The visible neck of a desk robot turns with its head and must close the gap below it while the head nods 10° each way about an axis at z 130 mm (z from the desk), through a head opening of about 38 × 44 mm. It sits on a spindle 15.2 mm across, clamped between a bearing's inner ring, 17.4 mm outside, at z 111 and the shoulder of a yoke at z 113 whose arms are 11 mm wide fore and aft, and it passes on 70 N from a hand on the head. Below, it turns inside a fixed collar of 18.8 mm bore radius and outside a fixed tower, 25 mm across with its top at z 111, whose two ribs, 3 mm thick, reach 15.5 mm radius at 67° each side of the back and must end the turn at about 55° against a drive of 0.16 N·m; 10,000 a year.

The gap under a nodding head stays constant only if the neck is a ball about the nod axis. So the upper part is a skirt of 25 mm outer radius centred at z 130, which ends inside the head at z 119. Below it a tube of 18 mm radius runs down into the collar with 0.8 mm of clearance.

Inside, a 2 mm thick ring fills the space between bearing and yoke. It touches only the inner ring and carries 70 N over about 50 mm², or 1.4 MPa, so painted ABS is enough.

Four small keys stand beside the yoke's arms with 0.1 mm of play and make the sleeve turn with it. At the back a lug 2.4 mm thick meets the tower's ribs at about 55°. The drive presses it with 0.16 N·m / 13.2 mm = 12 N.

The walls are about 1.5 mm, and the whole show face lies in one half of the tool, so no parting line shows.

The part in CadQuery (millimetres):

```python
"""Neck sleeve."""

import math
import cadquery as cq

DRAFT = 0.7
CRUSH = 0.2
PLAY = 0.2  # round a moulding that lies in another; on the diameter in running fits
NECK_R, NECK_FOOT, SKIRT_R, SKIRT_TOP, SKIRT_T = 18, 107.5, 25, 119, 1.5
PITCH_Z = 130
BEARING_BORE = 15
BEARING_W = 4
BEARING_ZS = (97.5, 107)
JOURNAL_D = BEARING_BORE + CRUSH
TOWER_TOP = BEARING_ZS[1] + BEARING_W
YOKE_FOOT = 113
YOKE_FLOOR = 116
CHEEK_R = 5.5

STOP_LUG_T = 2.4
STOP_R = (13.2, 15.5)

on_ball = lambda r, z: (math.sqrt(r * r - (PITCH_Z - z) ** 2), z)
waist, web, bore, hub = PITCH_Z - math.sqrt(SKIRT_R**2 - NECK_R**2), TOWER_TOP + 0.5, (JOURNAL_D + PLAY) / 2, BEARING_BORE / 2 + 1.2
outer, inner = on_ball(SKIRT_R, SKIRT_TOP), on_ball(SKIRT_R - SKIRT_T, SKIRT_TOP)
seat = on_ball(SKIRT_R - SKIRT_T, YOKE_FOOT)

section = (
    cq.Sketch()
    .segment(seat, (bore, YOKE_FOOT))
    .segment((bore, TOWER_TOP))
    .segment((hub, TOWER_TOP))
    .segment((hub, web))
    .segment((NECK_R - 1.7, web))
    .segment((NECK_R - 1.6, NECK_FOOT))
    .segment((NECK_R - 0.1, NECK_FOOT))
    .segment((NECK_R, waist))
    .arc((NECK_R, waist), on_ball(SKIRT_R, YOKE_FLOOR), outer)  # the skirt closes the head's opening
    .segment(outer, inner)
    .arc(inner, on_ball(SKIRT_R - SKIRT_T, YOKE_FLOOR), seat)
    .assemble()
)
for corner, radius in (((NECK_R, waist), 1.5), (seat, 1), ((NECK_R - 1.7, web), 0.7), ((hub, web), 0.4)):
    section.reset().vertices(cq.selectors.NearestToPointSelector((*corner, 0))).fillet(radius)
section.reset()

sleeve = cq.Workplane("XZ").placeSketch(section).revolve(360, (0, 0, 0), (0, 1, 0))

# keys beside the yoke
x, y = 9, CHEEK_R + 0.1
keys = (
    cq.Workplane("XY", origin=(0, 0, YOKE_FOOT - 0.5))
    .rarray(2.4 * x, 2.45 * y, 2, 2)
    .rect(0.4 * x, 0.45 * y)
    .extrude(3)
)

# stop lug, widening upward by the draft
lug_l, lug_h = NECK_R - 1 - STOP_R[0], web + 0.5 - NECK_FOOT
grow = lug_h * math.tan(math.radians(DRAFT))
lug = (
    cq.Workplane("XY", origin=(0, STOP_R[0] + lug_l / 2, NECK_FOOT))
    .rect(STOP_LUG_T, lug_l)
    .workplane(offset=lug_h)
    .rect(STOP_LUG_T + 2 * grow, lug_l + 2 * grow)
    .loft(ruled=True)
)

result = sleeve.union(keys).union(lug)
```
